A robot's scanning lidar looks out through a slot between its deck and the bell-shaped cover above. The slot needs a ceiling, which also carries two floor sensors. Measure from the robot's upright axis. The ceiling rests on a raised part of the deck that ends 100 mm ahead of the axis in the middle and further back at the sides, with pilot holes for 3.5 mm screws at 86 mm ahead in the middle and at 49 mm ahead, 185 mm to each side. The lidar is 76 mm across, stands 150 mm ahead and ends 2 mm below the ceiling. Nothing may hang into its view.

The bell's inner wall has a radius of 241 mm. Each sensor's bracket stands on top, 100 mm to either side, with M4 screws 95 and 107 mm ahead. Its beam slants down at 17° and crosses the ceiling 177 mm ahead. The slot can be seen from outside. 2,000 a year.

With the lidar only 2 mm below, nothing can stiffen the ceiling from underneath, so it is a flat plate. I cut it by laser from 2 mm aluminium and coat it black, so that the slot looks dark from outside.

Its front edge has a radius of 238 mm, 3 mm inside the bell. From the deck's edge it overhangs 138 mm without support, since a prop would stand in the lidar's view. Under its own weight that length sags only about 0.05 mm. The back is cut away except for a band, 26 mm wide in front, that lies on the deck and takes the three screws.

The sensors' beams leave through two windows, 20 mm wide and 44 mm long. They are long fore and aft because a beam at 17° stretches to more than three times its height where it crosses the plate. Four 4.5 mm holes take the brackets' screws.

The model, in CadQuery:

```python
"""Slot roof."""

from math import cos, radians, sin, sqrt
import cadquery as cq

BOND = 0.1
CLEAR = {2: 2.4, 2.9: 3.4, 3: 3.4, 3.5: 4, 4: 4.5, 5: 5.5, 6: 6.6, 8: 9}
PLATEAU_R = 232
PLATEAU_W = 28
SLOT_BACK, SLOT_FLAT, SLOT_ANGLE = 100, 60, 77
ROOF_SCREWS = [(-185, -49), (0, -86), (185, -49)]
SLOT_ROOF_R, SLOT_ROOF_T = 238, 2
LEANING_HOLES = (19, 31)
LOOKOUTS = [(100, -126), (-100, -126)]
LOOKOUT_WINDOW = (20, 44)
LOOKOUT_WINDOW_Y = -177
FAR = 1400


def polar(r, angle):
    """A point in plan, so many degrees from straight ahead toward the left."""
    return r * sin(radians(angle)), -r * cos(radians(angle))


LOOKOUT_SCREWS = [(x, y + back) for x, y in LOOKOUTS for back in LEANING_HOLES]


def plateau(inset):
    """The raised back of the deck; its front wall leaves the lidar its field."""
    end = polar(PLATEAU_R, SLOT_ANGLE)
    wing = (2 * end[0] - SLOT_FLAT, 2 * end[1] + SLOT_BACK)
    return (
        cq.Workplane("XY")
        .polyline([(SLOT_FLAT, -SLOT_BACK), wing, (wing[0], FAR), (-wing[0], FAR), (-wing[0], wing[1]), (-SLOT_FLAT, -SLOT_BACK)])
        .close()
        .offset2D(-inset - BOND, "intersection")
        .extrude(SLOT_ROOF_T)
    )


back_y = -38
back_x = sqrt(SLOT_ROOF_R**2 - back_y**2)

windows = (
    cq.Workplane("XY")
    .pushPoints([(x, LOOKOUT_WINDOW_Y) for x, _ in LOOKOUTS])
    .rect(*LOOKOUT_WINDOW)
    .extrude(SLOT_ROOF_T)
    .edges("|Z")
    .fillet(4)
)

roof = (
    cq.Workplane("XY")
    .moveTo(-back_x, back_y)
    .threePointArc((0, -SLOT_ROOF_R), (back_x, back_y))
    .close()
    .extrude(SLOT_ROOF_T)
    .cut(plateau(PLATEAU_W - 2))
    .cut(windows)
    .faces(">Z")
    .workplane(origin=(0, 0, 0))
    .pushPoints(ROOF_SCREWS)
    .hole(CLEAR[3.5])
    .faces(">Z")
    .workplane(origin=(0, 0, 0))
    .pushPoints(LOOKOUT_SCREWS)
    .hole(CLEAR[4])
)

result = roof
```
